The upper half of a round camera housing is wanted, for the underside of a survey drone. Heights are from its open rim. The rim presses on a soft sealing ring that lies between 286 and 301 mm diameter on the lower half. Four screw lugs sit inside the wall just above the rim, and cameras reach 46 mm up inside. The housing hangs from four brackets that stand on it at 108.6 mm, each with M3 holes 62 and 75 mm from the axis, on the diagonals. A 12 mm cable connector goes through on the axis, and a 60 x 44 mm control box is taped flat under the top, from 15 to 75 mm off the axis. All that hangs here pulls 75 N at most. It meets sun, rain and 40 °C. 100 a year.

Sun and rain decide the material: ASA keeps its strength outdoors without paint. A large thin shell at 100 a year is best vacuum formed over a single tool, then trimmed and drilled on a router.

The shell is 300 mm across, so its edge meets the sealing ring near the outside and leaves the most room for cameras. It rises upright from the rim and then closes in steadily, without undercuts, so it lifts off the tool. The curve also stiffens the 1.6 mm wall.

The top is flat out to 80 mm radius, which puts both rows of bracket screws on level material. Eight screws share the 75 N, about 9 N each, and need washers inside to spread it on the thin sheet. Their holes are 3.4 mm, and the connector's is 12.5 mm.

The part in CadQuery (millimetres):

```python
"""Camera dome, at its height in the drone: the open rim lies at z = 314.4 and the flat top at z = 423."""

import math
import cadquery as cq

CLEAR = {3: 3.4, 4: 4.5, 5: 5.5}  # clearance holes
PLATE_T = 2
DECK_Z = 472
POD_D = 300
POD_SEAM_Z = 312
POD_WALL = 1.6
POD_GASKET_GAP = 2.4
DOME_ROWS = [(147, 338), (137, 366), (120, 395), (98, 417)]  # radius, z
HANGER_SIZE = (60, 30)
HANGER_SCREW_R = (62, 75)
GX_THREAD = 12
DAMPER_H = 17
FLOAT_Z = DECK_Z - DAMPER_H - PLATE_T

DOME_Z, DOME_TOP = POD_SEAM_Z + POD_GASKET_GAP, FLOAT_Z - HANGER_SIZE[1]


def pod_form(rim_z, rows, end_z, depth):
    """A dome or bowl as a solid, from its rim through the rows to its flat end, depth under the skin."""
    way = math.copysign(1, end_z - rim_z)
    skin = cq.Edge.makeSpline(
        [cq.Vector(r, 0, z) for r, z in ((POD_D / 2, rim_z), *rows, (rows[-1][0] - 18, end_z))],
        tangents=[cq.Vector(0, 0, way), cq.Vector(-1, 0, 0)],
    )
    points = [skin.positionAt(k / 12) + skin.tangentAt(k / 12).cross(cq.Vector(0, way * depth, 0)) for k in range(13)]
    return (
        cq.Workplane("XZ")
        .spline([(p.x, p.z) for p in points], tangents=[(0, way), (-1, 0)])
        .lineTo(0, points[-1].z)
        .lineTo(0, rim_z)
        .close()
        .revolve(360, (0, 0, 0), (0, 1, 0))
    )


dome = pod_form(DOME_Z, DOME_ROWS, DOME_TOP, 0).cut(pod_form(DOME_Z, DOME_ROWS, DOME_TOP, POD_WALL))

top = cq.Workplane("XY", origin=(0, 0, DOME_TOP))
dome = dome.copyWorkplane(top).pushPoints([(0, 0)]).hole(GX_THREAD + 0.5, 2 * POD_WALL)
for r in HANGER_SCREW_R:
    dome = dome.copyWorkplane(top).polarArray(r, 45, 360, 4).hole(CLEAR[3], 2 * POD_WALL)

result = dome
```
